The smaller blade of a spinning toy petal plugs into the root cup of the petal's arm, opposite the arm itself. Heights run along the petal's axis from the flower's centre. Angles are about that axis, anticlockwise seen from the tip, with 0° pointing away from the arm.

The cup's top is at 32.6 mm, where its radius is 7.3 mm. The half at 0° is recessed to 31.5 mm. On the axis is a slot 2 mm thick along 0° and 3.8 mm wide, with ledges at 26 mm and free room below. A groove 1.4 mm wide and 1 mm deep runs 3.2 mm from the axis into the arm's half.

To clear the next petal, nothing may leave a cone of 18° half angle with its tip at 10 mm. The arm and large blade leave free the angles from -55° to 90°, up to 78 mm high.

It turns at 20 rpm and is pushed in by a child. 250,000 a year.

The cone is the limit, so I put the blade's outer skin right on it. The blade then gets all the width it can have and still never meets a neighbour. It curls from -44° to 79° and ends 73 mm up. It thins from about 1.5 mm at the foot to 1.1 mm at the tip, which keeps the mass low where it swings widest.

The foot is a half disc, 1.1 mm thick, that fills the cup's recess and continues its surface. A small tongue lies in the groove. Below the foot a flat tang goes through the slot, so the blade can't turn. Its two prongs catch under the ledges by 0.35 mm, with ramps that draw the foot down and let a firm pull release it.

ABS gives the prongs their spring. The blade covers 123° of the cone, less than half a turn, so the mould can part along the skin without a slide.

CAD program (FreeCAD, mm):

```python
"""Right small petal."""

import math
import FreeCAD as App
import Part
from FreeCAD import Vector

TIGHT = 0.08
LEAST_DRAFT = 0.7
BARB = 0.35
PETALS = 10
CONE, CONE_APEX = 180 / PETALS, 10
CUP_START = 27.5
CUP_TOP = 32.6
FOOT_T = 1.1
TANG_T, TANG_W, TANG_LEDGE, TANG_TIP = 2, 3.8, 26, 24.8
ARM_FACING = 10
SMALL_T = 1.25
SMALL_BLADE = [(146, 29), (148, 33.5), (155, 38.5), (170, 44.6), (190, 52), (220, 62), (245, 70.5), (257, 73), (266, 70.5), (269, 65), (263, 59), (245, 53), (222, 45.5), (208.5, 39.5), (213, 35.6), (230, 33.3), (242, 29.5)]


def sin(degrees):
    return math.sin(math.radians(degrees))


def cos(degrees):
    return math.cos(math.radians(degrees))


def tan(degrees):
    return math.tan(math.radians(degrees))


def polar(r, degrees):
    return r * cos(degrees), r * sin(degrees)


def lathe(profile, angle):
    """A solid of revolution about Z, from (radius, height) points; it spans angle, centred on X."""
    points = [Vector(r, 0, z) for r, z in profile]
    face = Part.Face(Part.makePolygon(points + points[:1]))
    solid = face.revolve(Vector(0, 0, 0), Vector(0, 0, 1), angle)
    return solid.rotated(Vector(0, 0, 0), Vector(0, 0, 1), -angle / 2)


def fork(start, root, ledge, tip, width, thick, slit, catch):
    """A flat plug, which cannot turn in its hole: two prongs from root down, each with a catch beyond ledge.
    A ramp behind the catch draws the joint tight, and lets a firm pull take it apart."""
    half = width / 2
    edge = [(half, start), (half, ledge), (half + catch, ledge - catch), (half + catch, ledge - catch - 0.1), (half - 0.1, tip)]
    points = [Vector(-thick / 2, y, z) for y, z in edge + [(-y, z) for y, z in edge[::-1]]]
    plug = Part.Face(Part.makePolygon(points + points[:1])).extrude(Vector(thick, 0, 0))
    gap = Part.makeBox(2 * thick, slit, root - tip + 1, Vector(-thick, -slit / 2, tip - 1))
    return plug.cut(gap)


def cone_r(z):
    return (z - CONE_APEX) * tan(CONE)


def on_cone(angle, z):
    return Vector(*polar(cone_r(z), angle), z)


def cone_normal(angle):
    return Vector(*polar(cos(CONE), angle), -sin(CONE))


def cone_wall(outer, root, tip):
    """The half of the petal's cone that faces X, from outer below its skin to a depth that runs from root to tip."""
    z0, z1 = CUP_START + 3, 98
    return lathe([(cone_r(z) - depth, z) for z, depth in ((z0, outer), (z1, outer), (z1, tip), (z0, root))], 200)


def cone_edge(places, facing):
    """The face of an edge that runs clockwise through places: square to the skin, but leaning inward wherever the mould needs it."""
    points = [on_cone(a - facing, z) for a, z in places]
    last = len(points) - 1
    outside, inside = [], []
    for k, (point, (a, _)) in enumerate(zip(points, places)):
        before, after = points[max(k - 1, 0)], points[min(k + 1, last)]
        if 0 < k < last:
            along = (after - point).normalize() + (point - before).normalize()
        else:
            along = after - before
        normal = cone_normal(a - facing)
        away = normal.cross(along).normalize()
        lean = min(max(math.degrees(math.atan2(away.x, normal.x)) + 4, 0), 60)
        way = normal + away * tan(lean)
        outside.append(point + way * 0.6)
        inside.append(point - way * 3.6)
    steps = [0.0]
    for a, b in zip(points, points[1:]):
        steps.append(steps[-1] + (b - a).Length)
    curves = []
    for side in (outside, inside):
        curve = Part.BSplineCurve()
        curve.interpolate(Points=side, Parameters=steps)
        curves.append(curve.toShape())
    return Part.makeRuledSurface(*curves)


def trimmed(solid, edge, place, facing, depth):
    """What the edge leaves of a solid round the given place on the cone."""
    probe = on_cone(place[0] - facing, place[1]) - cone_normal(place[0] - facing) * depth
    pieces, _ = solid.generalFuse([edge])
    return next(s for s in pieces.Solids if s.isInside(probe, 1e-6, False))


def make_right_small_petal():
    """A blade on half a disc, which closes the arm's cup; it faces X, and stands opposite the arm."""
    facing, low = ARM_FACING + 180, CUP_TOP - FOOT_T

    # everything above the cup's slightly tilted face
    above = Part.makeBox(100, 100, 100, Vector(-50, -50, 0))
    above.Placement = App.Placement(Vector(0, 0, CUP_TOP), App.Rotation(Vector(0, 1, 0), -LEAST_DRAFT))

    disc = lathe([(0, low), (cone_r(low) - 0.1, low + 0.1), (cone_r(low + 0.2), low + 0.2), (cone_r(CUP_TOP + 1), CUP_TOP + 1), (0, CUP_TOP + 1)], 180).cut(above)
    tongue = Part.makeBox(4.1, 1.2, FOOT_T - 0.17, Vector(-3.1, -0.6, low + 0.15))
    tang = fork(CUP_TOP - 0.02, low - 0.5, TANG_LEDGE, TANG_TIP, TANG_W + TIGHT, TANG_T + TIGHT, slit=1.4, catch=BARB)
    foot = disc.fuse(tongue).fuse(tang).removeSplitter()

    wall = cone_wall(0, SMALL_T + 0.3, SMALL_T - 0.3).common(above)
    blade = trimmed(wall, cone_edge(SMALL_BLADE, facing), (215, 52), facing, 0.5)
    return foot.fuse(blade).removeSplitter()


result = make_right_small_petal()
Part.show(result)
```
